The lower end of an artificial stomach needs a lid with a 12 mm outlet, and a frame that holds a screw valve over it.

- Datum: the sealing face, z outwards.
- Clamp: ISO 2852 size 38 (flange 50.5 mm, rim 2.85, back 20 degrees); closed, its bore is 43 mm.
- Gasket: bead of 1.5 mm radius on a 43.5 mm circle, squeezed to 2 mm; the mating land is 1 mm proud from 48 mm outwards.
- A soft sleeve with a 14.6 mm bore, 17.5 mm long from the sealing face, leads to the outlet. Water outside it must not pinch it shut.
- Valve: a 20 mm stopper on a screw. Its threaded bush has a 20.5 mm body, 6 mm long, under a 24 mm shoulder; the body's end must be 10.5 mm above the stopper's seat.
- The stopper goes in through the bush's hole.
- Screw force: 250 N. Acid meal.
- Two a year.

Lid, sleeve support and valve frame have to stay in line, so I print them as one piece in clear resin. It is printed on edge, with the gasket face and the stopper's seat upright and free of supports.

Inwards, a tube 14.4 mm across and 16 mm long lines all but the last 1.5 mm of the sleeve and keeps it open. Its bore is the 12 mm outlet. The disc is 5.5 mm thick and its outer face is the stopper's seat.

Outwards, a tapering cage carries a 6 mm roof, whose underside is at z = 16, 10.5 mm above the seat. The roof's hole is 20.9 mm: the 20 mm stopper passes, and the bush keeps 0.2 mm of glue all round. The cage starts at 41 mm, inside the clamp's bore. Three windows, 23 mm wide and 9.5 high, let the meal out, and each is larger than the outlet's 113 mm². Three ears on the roof, above the posts, give fingers a hold.

The model, in FreeCAD:

```python
"""Outlet lid."""

import math
import FreeCAD as App
import Part
from FreeCAD import Vector

GLUE_GAP = 0.2
EDGE = 0.5
FLANGE_D, RIM, TAPER = 50.5, 2.85, 20
GROOVE_D, GROOVE_R = 43.5, 1.6
JOINT_GAP = 2  # between the two gasket faces, with the clamp tight
LAND_BORE = 48  # outside this, the rims meet and stop the squeeze; a wing nut at 0.5 N m puts 9 MPa on them
PYLORUS_D = 12
THROAT_D, THROAT_L = 14.4, 16  # the tube that lines the soft sleeve, which water at 4 mbar outside it would pinch shut
LID_T = 5.5
CAGE_D, CAGE_TOP_D, CAGE_H, CAGE_ROOF, CAGE_WALL = 41, 29, 22, 6, 2.5
SCREW_BUSH_D = 20.5
STOPPER_D = 20
UP = Vector(0, 0, 1)


def outline(*points):
    """A closed outline of (radius, z) points, to revolve about z."""
    corners = [Vector(r, 0, z) for r, z in points]
    return Part.Face(Part.makePolygon(corners + corners[:1]))


def taper_z(radius):
    """Height of a flange's back over its face."""
    return RIM + (FLANGE_D / 2 - radius) * math.tan(math.radians(TAPER))


def polar(radius, angle, z):
    """The point at a radius and an angle in degrees about z."""
    return Vector(radius * math.cos(math.radians(angle)), radius * math.sin(math.radians(angle)), z)


FLANGE = [(LAND_BORE / 2, 0), (LAND_BORE / 2, -JOINT_GAP / 2), (FLANGE_D / 2, -JOINT_GAP / 2), (FLANGE_D / 2, RIM)]


def lid_blank():
    blank = outline((0, 0), *FLANGE, (CAGE_D / 2, taper_z(CAGE_D / 2)), (CAGE_D / 2, LID_T), (0, LID_T))
    blank = blank.revolve(Vector(0, 0, 0), UP, 360)
    return blank.cut(Part.makeTorus(GROOVE_D / 2, GROOVE_R))


def roof_outline(z):
    """The roof's round outline with three ears, their inner corners rounded."""
    top_r, ear_r, corner_r = CAGE_TOP_D / 2, 6.5, 4
    ear_at = top_r - 2
    corner_at = top_r + corner_r
    # angle at the axis between an ear's centre and the centre of its corner's arc
    spread = math.degrees(math.acos(
        (corner_at**2 + ear_at**2 - (ear_r + corner_r)**2) / (2 * corner_at * ear_at)))

    def corner(turn, side):
        """Start on the roof's circle, middle, and end on the ear of a corner's arc."""
        ear = polar(ear_at, turn, z)
        centre = polar(corner_at, turn + side * spread, z)
        on_roof = polar(top_r, turn + side * spread, z)
        on_ear = ear + (centre - ear) * (ear_r / (ear_r + corner_r))
        inward = (on_roof + on_ear) * 0.5 - centre
        return on_roof, centre + inward * (corner_r / inward.Length), on_ear

    edges = []
    for turn in (30, 150, 270):
        roof_a, mid_a, ear_a = corner(turn, -1)
        roof_b, mid_b, ear_b = corner(turn, 1)
        next_roof = corner(turn + 120, -1)[0]
        edges += [
            Part.Arc(roof_a, mid_a, ear_a).toShape(),
            Part.Arc(ear_a, polar(ear_at + ear_r, turn, z), ear_b).toShape(),
            Part.Arc(ear_b, mid_b, roof_b).toShape(),
            Part.Arc(roof_b, polar(top_r, turn + 60, z), next_roof).toShape(),
        ]
    return Part.Face(Part.Wire(edges))


room = CAGE_H - CAGE_ROOF

# three ears to hold the lid by
part = roof_outline(room).extrude(Vector(0, 0, CAGE_ROOF))
part = part.makeFillet(2.5, [e for e in part.Edges if e.CenterOfMass.z > CAGE_H - 0.01])

floor = Vector(0, 0, LID_T)
part = part.fuse(Part.makeCone(CAGE_D / 2, CAGE_TOP_D / 2 + 1, room + 2 - LID_T, floor)).removeSplitter()
part = part.cut(Part.makeCone(CAGE_D / 2 - CAGE_WALL, CAGE_TOP_D / 2 - 0.5, room - LID_T, floor))

# windows, through which the meal leaves
window_w, window_h = STOPPER_D + 3, room - LID_T - 1
window = Part.makeBox(CAGE_D, window_w, window_h, Vector(0, -window_w / 2, (LID_T + room - window_h) / 2))
window = window.makeFillet(2.5, [e for e in window.Edges if abs(e.Length - CAGE_D) < 0.001])
for turn in (90, 210, 330):
    part = part.cut(window.rotated(Vector(0, 0, 0), UP, turn))

throat = Part.makeCylinder(THROAT_D / 2, THROAT_L, Vector(0, 0, -THROAT_L))
part = part.fuse(lid_blank()).fuse(throat).removeSplitter()
part = part.cut(Part.makeCylinder(PYLORUS_D / 2, LID_T + THROAT_L, Vector(0, 0, -THROAT_L)))
part = part.makeFillet(EDGE, [e for e in part.Edges if e.CenterOfMass.z < -THROAT_L + 0.01])
part = part.cut(Part.makeCylinder(SCREW_BUSH_D / 2 + GLUE_GAP, CAGE_ROOF, Vector(0, 0, room)))

result = part.removeSplitter()
Part.show(result)
```
